Six of these join the wires to the circuit board of a potted engine rectifier, so we need 300,000 a year. Each carries up to 22.5 A rms.

Datum: the board's component face, midway between the part's two plated holes. The holes are 1.75 mm across at 2.8 mm centres, through a 0.8 mm board; bare casting lies 1.9 mm behind it. The stripped wire, 3.5 mm² of strands about 2.4 mm across, runs parallel to the board with its axis 5.3 mm above it, square to the line of the holes. It is laid in from above and soldered.

Neighbours in the same row are 10.2 mm away along that line, and a 3 mm insulated wire may pass midway between. Nothing live may stand more than 7.8 mm above the board. The part must stand by itself until it is soldered.

A flat fork does the whole job, so it can be blanked from 0.8 mm brass strip with no bends, then tinned for soldering.

The slot is 2.6 mm wide for a 2.4 mm bundle and open at the top. Its round bottom lies 4 mm above the board, centred on the wire's axis. The fingers are 1.2 mm wide, one and a half thicknesses, which a punch can cut cleanly. That makes the fork 5 mm wide and leaves 1.1 mm on each side of the passing wire. It is 7.5 mm high.

Two legs of 1.6 x 0.8 mm share the current: 22.5 / 2.56 = 8.8 A/mm² over a very short length, with solder around them. A leg measures 1.79 mm across its corners, so it bites in the 1.75 mm hole and the pin stands unaided. The tips are chamfered to find the holes and stop 1.2 mm short of the casting.

The model, in FreeCAD:

```python
"""Wire pin. A fork for the stripped wire, on two legs through the board.

+Y points up from the board's component face, y = 0. The strip's back is z = 0, so the brief's datum is at (0, 0, 0.4).
"""

import FreeCAD as App
import Part
from FreeCAD import Vector

SEAT_Z = 11.5
COLLAR_H = 0.4
WIRE_Z = 5
BOARD_T = 0.8
BOARD_Z = SEAT_Z - COLLAR_H - BOARD_T
BRASS_T = 0.8
PIN_W, PIN_H, FORK_W = 5, 7.5, 2.6
FORK_Y = BOARD_Z - WIRE_Z
LEG_W = 1.6
LEG_L = 1.5
LEG_LEAD = 0.3
LEG_PITCH = 2.8
LEG_IN, LEG_OUT = (LEG_PITCH - LEG_W) / 2, (LEG_PITCH + LEG_W) / 2
PIN_OUTLINE = [(LEG_IN, 0), (LEG_IN, LEG_LEAD - LEG_L), (LEG_IN + LEG_LEAD, -LEG_L), (LEG_OUT - LEG_LEAD, -LEG_L),
               (LEG_OUT, LEG_LEAD - LEG_L), (LEG_OUT, 0), (PIN_W / 2, 0), (PIN_W / 2, PIN_H),
               (FORK_W / 2, PIN_H), (FORK_W / 2, FORK_Y)]


def both_sides(half):
    return [*[(-x, y) for x, y in reversed(half)], *half]


outline = Part.makePolygon([Vector(x, y, 0) for x, y in both_sides(PIN_OUTLINE)])
fork_bottom = Part.Arc(Vector(FORK_W / 2, FORK_Y, 0),
                       Vector(0, FORK_Y - FORK_W / 2, 0),
                       Vector(-FORK_W / 2, FORK_Y, 0)).toShape()
profile = Part.Face(Part.Wire(outline.Edges + [fork_bottom]))
pin = profile.extrude(Vector(0, 0, BRASS_T))

result = pin
Part.show(result)
```
